We need 300 a year: two close each pocket-watch dice spinner, and the player reads the result through them. Datum: wheel axis and the cover's inner face.

The case ring has a bore of radius 36 mm and, from 2.15 mm above the datum, a 45° seat out to radius 37. Lug channels of radius 37.1 at −90°, 20° and 160° (90° is the top), with 45° roofs that meet the bore 1.55 above the datum, lock after a 12° clockwise twist. Beside each, 22° clockwise of the locked lug and again 12° back, is a notch 0.6 deep and 1.7 wide in the bore.

A number wheel turns 0.9 below the datum. Its rings are bounded by radii 11.9, 18.2, 24.5 and 30.8, and results stand at the top. A 2 mm steel axle rises 4.8 above the datum and must be held; a 5 mm washer bears round it.

The face should look like an old watch case and rise 9 mm at most. Players open it by hand, indoors, up to 40 °C.

The cover has to lock, show three rings, hold the axle and carry ornament. I print it in PLA with the relief up, so the inner face is flat and the springs bend along the layers.

The plate is 2.8 mm thick. Its spigot, radius 35.85, centres it, and three lugs lock it. Beside each lug a finger of 1.4 × 1 mm lies in a tunnel with a sloping roof. Its nose gives 0.5 mm over 11 mm, a strain of 1.5 × 1.4 × 0.5 / 11² = 0.9%, and rests relaxed in the notch.

The window spans 90°, from radius 10.5 to 30.6. A pointer reaches in to 28.8, and three shield-shaped tabs mark the rings.

The axle's hole is drilled 2.1 mm wide and 4.7 deep, plus the drill's point. The lily covers the centre and gives that depth, with 0.9 mm left. Scrolls, flowers and 60 beads fill the rest; the highest point is 7.4 mm up.

CAD program (FreeCAD, mm):

```python
"""Cover."""

import FreeCAD as App
import Part
from FreeCAD import Vector
from math import cos, pi, radians, sin, tan

SNUG = 0.1  # pieces that are pushed into place, on each side
ROOM = 0.6  # between pieces that pass each other
LEAD = 0.3  # lead-in chamfers
EASE = 0.2  # broken edges
SEAT_R = 37
CASE_HALF = 12.5
BORE_R = 36
COVER_R, RIM_R = 36.85, 35.6
COVER_AT, GROUND = 8.2, 2.8  # from the middle plane of the case to the cover's inner face, which is z = 0 here; and the plate under the relief
RELIEF = CASE_HALF - COVER_AT - GROUND
BEVEL = 0.3
ROOT, SKIRT = 0.2, 0.5  # the relief starts so far below the ground; petals are upright so far above it
SPIGOT_R, SPIGOT_H = 35.85, 2
LUG_ANGLES = (-90, 20, 160)  # a bayonet; uneven, so that the window can only stand at the top
LUG_H = 0.6
LUG_ARC = 10
FINGER_R, FINGER_T, FINGER_H = 34.3, 1.4, 1  # outer face of the spring beside each lug, which keeps the cover from turning
FINGER_ROOT, FINGER_ARC, NOSE_ANGLE = -41, 21, -22  # degrees from the lug
TUNNEL_H, GABLE, PORT_ARC = 2, 0.8, 7  # the finger's tunnel, the slopes of its roof, and the opening for the nose
NOSE_W, NOSE_H, NOSE_BITE = 2.8, 1, 0.5  # flanks of 35 degrees
BEADS, BEAD_D, BEAD_CIRCLE_R, BEAD_LIFT = 60, 3, 33.75, 0.4
WINDOW_R, WINDOW_INNER_R, WINDOW_ANGLE = 30.6, 10.5, 90
FRAME_W, FRAME_H = 1.3, 1.7
POINTER_W, POINTER_R = 3.4, 28.8
TABS = ((26.7, 3.3), (19.9, 2.2), (13.1, 1.4))  # radius, and reach into the window
TAB_SIDE = ((3.1, -7), (3, -4.2), (3.3, -1.7), (2.9, 0.2))
TAB_H, TAB_SLOPE = 2.8, 20
STEMS = (
    ((0.5, -30.6, 2), (0.6, -25.8, 1.8), (1.6, -22.9, 1.7), (4.5, -20.2, 2), (8, -16.6, 2), (11.3, -12.7, 2),
     (13.7, -9, 1.8), (15, -5, 1.7), (15.3, -1, 1.7), (14.6, 2.3, 2), (12, 4.3, 2.3), (8.5, 4.9, 2.3),
     (5.5, 4, 2.2), (2.8, 0.6, 1.6)),
    ((10.6, -13.5, 1.4), (12.8, -12.1, 1.9), (15.5, -11.9, 2), (18.7, -13.3, 2), (20.9, -16.3, 2), (21.1, -19.3, 2),
     (19.2, -21.8, 2), (16, -22.4, 2.2), (12, -22.2, 2), (8, -22.5, 2.1), (5.3, -24.2, 2.2), (4.5, -26.8, 2.1),
     (5.8, -28.6, 1.9), (8.2, -28.4, 1.9), (9.5, -26.6, 1.9), (9.4, -25, 1.9), (8.5, -24.3, 1.2)),
    ((15, 1.5, 1.2), (16.8, -2, 1.7), (17.7, -6, 1.8), (19.3, -9.4, 2), (22, -10.9, 2.2), (25.3, -10.5, 2.2),
     (28, -8.1, 2.1), (28.9, -4.8, 2.1), (28, -2.1, 2), (25.7, -1, 2.1), (23.6, -2, 2), (23.3, -4.3, 1.9),
     (24.8, -6.1, 1.8), (26.4, -5.6, 1.7), (26.7, -4.3, 1.5), (25.9, -3.6, 1.2)),
    ((12, 4.3, 1.6), (15.5, 3.3, 2), (18.5, 1.4, 1.8), (22, 0.5, 1.7), (25.5, 1.6, 1.8), (28.2, 4.3, 1.8),
     (28.6, 7.3, 1.9), (27, 9.5, 2), (23.5, 10, 1.9), (20, 9.5, 2), (18, 7.7, 1.9), (15.8, 6.5, 1.9),
     (13.8, 7.3, 1.8), (13.6, 9.3, 1.7), (15, 10.3, 1.6), (16.2, 9.6, 1.4), (16.2, 8.6, 1.2)),
    ((21.5, 10, 1.4), (19.5, 11.9, 1.9), (19.2, 14.3, 2.1), (21, 16.2, 2), (23.8, 16.1, 2), (25.7, 14.2, 2.1),
     (25.2, 12.1, 2), (23.4, 11.8, 1.9), (22.3, 13, 1.4)),
)
LEAVES = (
    ((4.5, 3.2, 1.6), (5.4, 6, 2.6), (4.9, 8.1, 1.9), (3.8, 9.4, 0.9)),
    ((11.8, 4, 1.4), (13.3, 2, 1.3), (13.8, 0.7, 0.9)),
    ((11, -13, 1.4), (12, -10.4, 1.7), (11.6, -8.5, 1.6), (10, -7.8, 1.4), (8.2, -8.5, 0.9)),
    ((4.8, -20, 1.4), (8, -18.6, 2), (9.8, -18.6, 1.9), (10.3, -19.7, 1.4)),
    ((9.1, -27.4, 1.4), (10.9, -26.4, 1.9), (12.1, -27.1, 1.4)),
    ((6.2, -23.4, 1.6), (4.2, -24.8, 2), (2.6, -25, 1.3)),
    ((15.8, -22.4, 1.6), (15.1, -24.3, 1.8), (15.9, -25.4, 1.4)),
    ((21, -17, 1.4), (22.3, -18.7, 1.7), (23.6, -18.3, 1.2)),
    ((17, -22.3, 1.6), (14.3, -21, 2), (13.3, -19.2, 2), (14.3, -17.4, 1.6)),
    ((25.8, -1, 1.4), (28.2, -0.6, 1.7), (29.3, 0.5, 1.7), (29.4, 1.6, 1.2)),
    ((17.9, -6.6, 1.2), (19.7, -7.9, 1.6), (21, -7.4, 1.7), (21.2, -6.4, 1.4)),
    ((23.4, -10.8, 1.4), (24.8, -9.1, 1.7), (24.7, -7.9, 1.6), (23.7, -7.5, 1.1)),
    ((23.6, -11, 1.6), (25.3, -12.6, 2.1), (25.1, -14.4, 2), (23.8, -15, 1.8), (22.8, -14.5, 1.2)),
    ((18.5, 1.4, 1.2), (20.3, -0.3, 2), (20.4, -2.1, 2), (19.3, -2.8, 1.5)),
    ((21.5, 0.5, 1.2), (22.8, 1.4, 1.4), (22.8, 2.3, 1.2), (22.1, 2.6, 0.9)),
    ((26.2, 9.7, 1.4), (26.9, 7.2, 1.6), (26, 4.6, 1.7), (24, 3.6, 1.6), (22.2, 4.9, 1.4)),
    ((20.2, 9.5, 1.2), (17.9, 11.2, 1.7), (16.8, 12.7, 1.5), (16.5, 13.6, 1)),
    ((21.3, 16.3, 1.4), (23, 17.6, 2), (22.8, 19.2, 1.9), (21.8, 19.8, 1.2)),
    ((1.6, -10.6, 1.4), (3.7, -13.1, 1.5), (6, -13.5, 1.5), (7.6, -12.3, 1.6), (7.8, -10.9, 1.5), (7.2, -10.2, 1)),
)
FLOWERS = {  # centre: angle and length of each petal
    (14.5, -17.3): ((90, 3.9), (7, 4.1), (-57, 4.1), (165, 4)),
    (21.9, 5.6): ((92, 3.6), (177, 3.7), (11, 3.2), (247, 2.9)),
}
PETAL = ((0.05, 1.6, 1.3), (0.45, 2.8, 1.5), (0.8, 2.2, 1.3), (1, 0.8, 0.7))  # share of the length, width, height
FLOWER_EYE_D, FLOWER_EYE_H = 2, 2.1
LILY_SPEAR = ((0, 11.7, 0.5, 1), (0, 10, 3.7, 1.9), (0, 8, 6.6, 2.6), (0, 5.5, 8, 3),
              (0, 3, 7.6, 3), (0, 0, 7.4, 2.9), (0, -3, 7, 2.9), (0, -6.5, 6, 2.9))
LILY_TAIL = ((0, -10, 5.8, 2.8), (0, -12.5, 5.8, 2.6), (0, -15, 4, 2.2), (0, -17, 4.3, 2.2), (0, -19, 3, 1.8), (0, -21.2, 0.5, 0.8))
LILY_WING = ((1.6, -6.5, 4, 2.5), (2.7, -2.8, 4, 2.5), (5.2, -0.4, 3.9, 2.3), (8.2, 0, 4.3, 2.3),
             (10.1, -2, 4, 2.2), (9.9, -4.4, 2.9, 1.8), (8.5, -5.7, 0.9, 0.9))
LILY_SPUR = ((1.2, -12, 1.8, 1.6), (2.8, -14.2, 2.3, 1.7), (3.7, -15.6, 0.9, 0.9))
LILY_SASH = ((-10.8, 5, 4.4), (-8.1, 4.8, 4.2), (-5.4, 5.4, 4.6))
ARCH = (0.63, 0.67)  # a point on a petal's flank, in shares of its half width and height
AXLE_L = 26
AXLE_HOLE_D, DRILL_POINT = 2.1, 118
AXLE_SEAT = AXLE_L / 2 - COVER_AT - SNUG  # depth in a cover; the pin's chamfered end reaches into the drill's point

UP = Vector(0, 0, 1)


def polar(radius, angle):
    return Vector(radius * cos(radians(angle)), radius * sin(radians(angle)), 0)


def spline(points):
    """A smooth edge through points, with the chord length as its parameter."""
    curve = Part.BSplineCurve()
    curve.interpolate(points)
    return curve.toShape()


def arc(start, middle, end):
    return Part.Arc(start, middle, end).toShape()


def loft(wires, ruled=False):
    """A solid through closed wires."""
    return Part.makeLoft(wires, True, ruled, False, 8)


def prism(corners, height):
    """An upright prism that stands on z = 0."""
    points = [Vector(x, y, 0) for x, y in corners]
    return Part.Face(Part.makePolygon([*points, points[0]])).extrude(UP * height)


def turned(section, sweep=360):
    """A section in radius and height, revolved about the z axis, starting at the x axis."""
    points = [Vector(radius, 0, height) for radius, height in section]
    return Part.Face(Part.makePolygon([*points, points[0]])).revolve(Vector(0, 0, 0), UP, sweep)


def stations(rows):
    """Each row's point on a smooth path, and the unit vector along the path there."""
    points = [Vector(row[0], row[1], 0) for row in rows]
    marks = [0.0]
    for point, following in zip(points, points[1:]):
        marks.append(marks[-1] + (following - point).Length)
    path = spline(points)
    return [(point, path.tangentAt(mark)) for point, mark in zip(points, marks)]


def outline(rows, inset=0.0):
    """The round-ended outline of a stroke through rows of x, y and width."""
    spokes = [(point, way * (row[2] / 2 - inset)) for (point, way), row in zip(stations(rows), rows)]
    left = [point + UP.cross(spoke) for point, spoke in spokes]
    right = [point - UP.cross(spoke) for point, spoke in spokes]
    (first, back), (last, ahead) = spokes[0], spokes[-1]
    return Part.Wire([
        spline(right), arc(right[-1], last + ahead, left[-1]),
        spline(left[::-1]), arc(left[0], first - back, right[0]),
    ])


def vine(rows, height):
    """A flat-topped stroke with bevelled sides, standing on the cover's ground."""
    foot = outline(rows, -BEVEL / 3).translated(UP * (GROUND - ROOT))
    top = outline(rows, BEVEL).translated(UP * (GROUND + height))
    return loft([foot, top], True)


def petal(rows):
    """A ridged petal on the cover's ground: pointed arches, lofted through rows of x, y, width and height."""
    arches = []
    for (point, way), (_, _, width, height) in zip(stations(rows), rows):
        side, rise, drop = UP.cross(way) * (width / 2), UP * height, UP * (SKIRT + ROOT)
        mid = point + UP * (GROUND + SKIRT)
        flanks = [
            arc(mid + side, mid + side * ARCH[0] + rise * ARCH[1], mid + rise),
            arc(mid + rise, mid - side * ARCH[0] + rise * ARCH[1], mid - side),
        ]
        skirt = Part.makePolygon([mid - side, mid - side - drop, mid + side - drop, mid + side])
        arches.append(Part.Wire([*flanks, *skirt.Edges]))
    return loft(arches)


def arcs(section, start, sweep):
    """A section in radius and height, swept round beside each lug; start is measured from the lug's middle."""
    piece = turned(section, sweep)
    return Part.makeCompound([piece.rotated(Vector(0, 0, 0), UP, angle + start) for angle in LUG_ANGLES])


def noses():
    """The noses of a cover's fingers."""
    tip = BORE_R + NOSE_BITE
    nose = prism(
        [(tip, 0), (tip - NOSE_H, NOSE_W / 2), (tip - 3 * NOSE_H, NOSE_W / 2),
         (tip - 3 * NOSE_H, -NOSE_W / 2), (tip - NOSE_H, -NOSE_W / 2)],
        FINGER_H,
    )
    return Part.makeCompound([nose.rotated(Vector(0, 0, 0), UP, angle + NOSE_ANGLE) for angle in LUG_ANGLES])


def scrollwork():
    """The relief of the right half of the cover, with the lily's wing."""
    pieces = [vine(rows, RELIEF) for rows in STEMS + LEAVES]
    for centre, petals in FLOWERS.items():
        for angle, length in petals:
            leaf = petal([(share * length, 0, width, height) for share, width, height in PETAL])
            leaf.Placement = App.Placement(Vector(*centre, 0), App.Rotation(UP, angle))
            pieces.append(leaf)
        pieces.append(Part.makeCylinder(FLOWER_EYE_D / 2, FLOWER_EYE_H + ROOT, Vector(*centre, GROUND - ROOT)))
    pieces += [petal(LILY_WING), petal(LILY_SPUR)]
    half = pieces[0]
    for piece in pieces[1:]:
        half = half.fuse(piece)
    return half


def tab(reach):
    """A shield that marks one ring of the wheel; its point slopes down into the window."""
    side = [Vector(x, y, 0) for x, y in TAB_SIDE]
    far_side = [Vector(-x, y, 0) for x, y in TAB_SIDE[::-1]]
    shoulder, tip = side[-1], Vector(0, reach, 0)
    hollow = (shoulder + tip) * 0.5 + UP.cross((tip - shoulder).normalize()) * BEVEL
    border = Part.Wire([
        spline(side),
        arc(shoulder, hollow, tip),
        arc(tip, Vector(-hollow.x, hollow.y, 0), far_side[0]),
        spline(far_side),
        Part.LineSegment(far_side[-1], side[0]).toShape(),
    ])
    shield = Part.Face(border).extrude(UP * (GROUND + TAB_H))
    top_edges = [edge for edge in shield.Edges if edge.BoundBox.ZMin > GROUND]
    shield = shield.makeChamfer(2 * BEVEL, BEVEL, top_edges)
    above = Part.makeBox(20, 20, 10, Vector(-10, -10, GROUND + TAB_H))
    return shield.cut(above.rotated(Vector(0, 0, 0), Vector(1, 0, 0), -TAB_SLOPE))


rim, frame = GROUND + RELIEF, GROUND + FRAME_H
right, left = 90 - WINDOW_ANGLE / 2, 90 + WINDOW_ANGLE / 2
cone, back = COVER_R - SPIGOT_R, FINGER_R - FINGER_T
inner, outer, eaves, port = back - NOSE_BITE - LEAD, FINGER_R + ROOM, TUNNEL_H - GABLE, FINGER_H + ROOM

# Plate with its spigot and conical seat, and the beads between two raised rings
cover = turned(
    [(0, 0), (SPIGOT_R, 0), (SPIGOT_R, SPIGOT_H), (COVER_R, SPIGOT_H + cone), (COVER_R, rim), (RIM_R + EASE, rim), (RIM_R, GROUND),
     (WINDOW_R + FRAME_W, GROUND), (WINDOW_R + FRAME_W - EASE, frame), (WINDOW_R + EASE, frame), (WINDOW_R, GROUND),
     (0, GROUND)]
)
beads = [
    Part.makeSphere(BEAD_D / 2, polar(BEAD_CIRCLE_R, 360 / BEADS * i) + UP * (GROUND + BEAD_LIFT))
    for i in range(BEADS)
]
cover = cover.multiFuse(beads)

# Bayonet lugs, and beside each a springy finger in a gabled tunnel, whose nose clicks into the ring
tunnel = ((inner, 0), (outer, 0), (outer, eaves), (outer - GABLE, TUNNEL_H), (inner + GABLE, TUNNEL_H), (inner, eaves))
cover = (
    cover
    .fuse(arcs(((SPIGOT_R, 0), (COVER_R, 0), (COVER_R, LUG_H), (SPIGOT_R, LUG_H + cone)), -LUG_ARC / 2, LUG_ARC))
    .cut(arcs(tunnel, FINGER_ROOT, NOSE_ANGLE + PORT_ARC / 2 - FINGER_ROOT))
    .cut(arcs(((back, 0), (SEAT_R, 0), (SEAT_R, port), (back, port)), NOSE_ANGLE - PORT_ARC / 2, PORT_ARC))
    .fuse(arcs(((back, 0), (FINGER_R, 0), (FINGER_R, FINGER_H), (back, FINGER_H)), FINGER_ROOT, FINGER_ARC))
    .fuse(noses())
)

# Window, with a bar along each side and the pointer
for angle, hand in ((right, -1), (left, 1)):
    bar = vine(((WINDOW_INNER_R - FRAME_W, 0, FRAME_W), (WINDOW_R + EASE, 0, FRAME_W)), FRAME_H)
    bar = bar.translated(Vector(0, hand * (FRAME_W - EASE) / 2, 0))
    cover = cover.fuse(bar.rotated(Vector(0, 0, 0), UP, angle))
window = turned(
    [(WINDOW_INNER_R, 0), (WINDOW_R, 0), (WINDOW_R, 2 * frame), (WINDOW_INNER_R, 2 * frame)], WINDOW_ANGLE
).rotated(Vector(0, 0, 0), UP, right)
pointer = prism([(0, POINTER_R), (POINTER_W / 2, WINDOW_R + EASE), (-POINTER_W / 2, WINDOW_R + EASE)], frame)
cover = cover.cut(window).fuse(pointer)

# Scrollwork and lily; the plate runs on under the lily's point
scrolls = scrollwork()
for relief in (scrolls, scrolls.mirror(Vector(0, 0, 0), Vector(1, 0, 0)), petal(LILY_SPEAR), petal(LILY_TAIL)):
    cover = cover.fuse(relief)
edge = [(width / 2 + EASE, y + EASE) for _, y, width, _ in LILY_SPEAR[:2]]
cover = cover.fuse(prism([*edge[::-1], *[(-x, y) for x, y in edge]], GROUND))
sash = []
for y, half_width, height in LILY_SASH:
    middle = Vector(0, y, GROUND - ROOT)
    end = Vector(half_width, 0, 0)
    ellipse = Part.Ellipse(middle + end, middle + UP * (height + ROOT), middle)
    arch = Part.ArcOfEllipse(ellipse, 0, pi).toShape()
    base = Part.LineSegment(middle - end, middle + end).toShape()
    sash.append(Part.Wire([arch, base]))
cover = cover.fuse(loft(sash))

# One tab for each ring of the wheel, along the window's left side
for radius, reach in TABS:
    cover = cover.fuse(tab(reach).rotated(Vector(0, 0, 0), UP, left - 180).translated(polar(radius, left)))

# Drilled seat of the axle
radius = AXLE_HOLE_D / 2
seat = turned([(0, 0), (radius, 0), (radius, AXLE_SEAT), (0, AXLE_SEAT + radius / tan(radians(DRILL_POINT / 2)))])
cover = cover.cut(seat)

result = cover.removeSplitter()
Part.show(result)
```
